I need a leg for a bench machine that stands on a shallow sheet-metal box. It carries the base plate's weight down to a rubber foot, so that the thin box floor carries nothing.

Take the bench as datum. The base plate's underside is at 73 mm. The box floor is 0.9 mm sheet with its top at 18.9 mm and a 9 mm hole on the leg's axis. From above, an M6 screw reaches 13 mm below the plate. From below, the foot's M8 stud reaches 13 mm above the floor, and the foot pulls the sheet up against the leg.

If the machine rocks on two legs, each carries 250 N. The box is dry inside but gets wiped down with disinfectant. We need 160 a year.

The leg is a spacer with a thread in each end. Its length is the gap between floor and plate, 73 - 18.9 = 54.1 mm.

The diameter is 20 mm. That leaves a broad ring round the 9 mm hole, so the foot clamps the sheet flat. Strength does not decide it: round the M8 thread the section is π/4 × (20² - 8²) = 264 mm², and 250 N gives about 1 MPa.

It is turned from 6061 bar and finished from the other end. The M8 thread is 16 mm deep and the M6 thread 15 mm, so each takes its 13 mm of screw without bottoming, and solid metal stays between the two holes. Both rims have a 0.5 mm chamfer. Anodising protects it against the disinfectant.

The model, in OpenSCAD:

```openscad
// Leg. Z points up from its lower end, which stands on the box floor, 18.91 mm above the bench.

$fn = 96;

BASE_TOP = 85;
BASE_T = 12;
BASE_UNDER = BASE_TOP - BASE_T;
FOOT_H = 18;
TRAY_T = 0.91;
FLOOR_TOP = FOOT_H + TRAY_T;
eps = 0.01;

function drill_point(diameter, depth) = [[diameter / 2, depth], [0, depth + 0.3 * diameter]];

// A tapped hole; a blind one is drilled on for the tap's lead.
module thread(d, pitch, depth) {
    rotate_extrude()
        polygon(concat(
            [[0, -eps], [d / 2, -eps], [d / 2, depth], [(d - pitch) / 2, depth]],
            drill_point(d - pitch, depth + 2 * pitch)
        ));
}

height = BASE_UNDER - FLOOR_TOP;

difference() {
    rotate_extrude()
        polygon([[0, 0], [9.5, 0], [10, 0.5], [10, height - 0.5], [9.5, height], [0, height]]);
    thread(8, 1.25, 16);
    translate([0, 0, height]) rotate([180, 0, 0]) thread(6, 1, 15);
}
```
